A radio receiver of 40 g and its battery of 80 g, each 18 mm thick, must ride out heavy shocks in a small box, with one cushion below them and one above. The box is 144 x 46 mm and 27 mm high inside, with a 5 mm square screw boss in each corner, its free corner rounded to 3 mm. From its centre, leads leave upward through two lid openings of 14 x 32 mm at 50 mm to each side along the length, and two screw heads 7.6 mm across and 2.2 mm high stand on the floor at the same places. The receiver lies on one side of the centre and the battery on the other, each from 4 to 60 mm out, so each lies over a screw head. Two cushions are needed a year.

The two parts leave 27 - 18 = 9 mm of height, or 4.5 mm for each cushion. I cut the foam 6 mm thick, so closing the lid squeezes it by a quarter. That holds the parts without rattling and still leaves most of the foam's travel for shocks, though downward only once the box's screws are sunk (see below).

The outline follows the box with 0.2 mm of play, 143.6 x 45.6 mm, and steps round the four corner bosses. A plain rectangle would catch on them.

Two windows of 14 x 32 mm sit 50 mm from the centre. In the upper pad they let the leads out. The lower pad has them only so that one shape serves both places; it still bears each part on 42 of its 56 mm of length.

Screw heads that stand on the floor would lie bare in the lower windows. Each part could then sink only 4.5 - 2.2 = 2.3 mm before it struck steel, and a heavy shock can take that up. So I ask the box's designer for countersunk M4 screws in the same two holes, sunk flush. Their heads are 2.5 mm high and the box's floor is 3 mm thick, so they fit, and nothing hard then stands up into the 4.5 mm below the parts. Until they are in, the 2.3 mm stands, and the box isn't fit for heavy shocks.

The pad is laser-cut from sheet, which gives clean inside corners in soft foam without a die.

CAD program (CadQuery, mm):

```python
"""Foam pad."""

import cadquery as cq

RADIO = (150, 52, 30)
RADIO_WALL = 3
RADIO_BOSS = 8
FOAM_T = 6
RADIO_WINDOW = (50, 14, 32)


def radio_room(play, height):
    """The inside of the radio box, between its corner bosses."""
    x, y, boss = RADIO[0] / 2 - RADIO_WALL - play, RADIO[1] / 2 - RADIO_WALL - play, RADIO_BOSS - RADIO_WALL
    inner_corners = cq.selectors.BoxSelector(
        (-(x - boss + 1), -(y - boss + 1), -1), (x - boss + 1, y - boss + 1, height + 1)
    )
    return (
        cq.Workplane("XY")
        .rect(2 * x, 2 * (y - boss))
        .extrude(height)
        .union(cq.Workplane("XY").rect(2 * (x - boss), 2 * y).extrude(height))
        .edges("|Z")
        .edges(inner_corners)
        .fillet(3)
    )


def radio_windows(height):
    window = cq.Sketch().rect(*RADIO_WINDOW[1:]).vertices().fillet(2)
    return cq.Workplane("XY").rarray(2 * RADIO_WINDOW[0], 1, 2, 1).placeSketch(window).extrude(height)


pad = radio_room(0.2, FOAM_T).cut(radio_windows(FOAM_T))

result = pad
```
